The link carries the motion of a gauge's pressure tube to the lever that drives its pointer. Tubes vary, so its length has to be corrected during calibration.

- It connects two parallel pivots, nominally 26 mm apart. Each has a 3.96 mm shoulder, 1.2 mm long, between a head and the neighbouring part.
- The length must be adjustable by up to 1.5 mm either way, in place and with hand tools. It must then stay as set under compressor vibration.
- On one side of the line between the pivots, the movement's frame comes within 4 mm. On the other, 12 mm is free.
- The pull reaches 7 N when the plant is tested above the scale.
- It works in a closed case at -40 to 60 °C.
- 10,000 are needed a year.

Length could be set with a screw, but that adds parts and a thread that vibration can loosen. Here the strip itself is bent: its middle runs out into a U-shaped loop, which pliers open or close. The loop's gap is 3 mm, so closing it by 1.5 mm still leaves 1.5.

The part is stamped from 1 mm C260 brass, which bends repeatedly without cracking. That thickness leaves 0.2 mm of end play on the pivots. The loop reaches 8.5 mm to the free side, and the 6 mm strip stays clear of the frame on the other.

The loop's band is 2 mm wide. At 7 N its far end sees 7 x 7.5 = 53 N mm on a section modulus of 0.67 mm³, or 79 MPa. That is low enough for work-hardened sheet to keep its setting.

The eyes are punched small and reamed to 4 mm, for 0.04 mm of play. Each keeps 1 mm of brass round the hole.

The part in OpenSCAD (millimetres):

```openscad
// Link. Its loop is bent in calibration, to suit the tube's tip and centre the sector between its stops.

$fn = 96;

link_l = 26;
link_w = 6;
link_t = 1;
link_hole = 4;

// pliers open or close the loop by up to 1.5
loop_gap = 3;
loop_band = 2;
loop_reach = 5;
loop_fillet = 0.8;

module slot(length, width) {
    hull()
        for (x = [-length / 2, length / 2])
            translate([x, 0]) circle(d = width);
}

module body() {
    slot(link_l, link_w);
    translate([0, -loop_reach]) {
        circle(loop_gap / 2 + loop_band);
        translate([-loop_gap / 2 - loop_band, 0])
            square([loop_gap + 2 * loop_band, loop_reach]);
    }
}

module outline() {
    difference() {
        // round the corners at the mouth of the gap
        offset(r = loop_fillet) offset(delta = -loop_fillet)
            difference() {
                // round the inner corners between bar and loop
                offset(r = -loop_fillet) offset(delta = loop_fillet)
                    body();
                rotate(90) slot(2 * loop_reach, loop_gap);
            }
        for (x = [-link_l / 2, link_l / 2])
            translate([x, 0]) circle(d = link_hole);
    }
}

linear_extrude(link_t) outline();
```
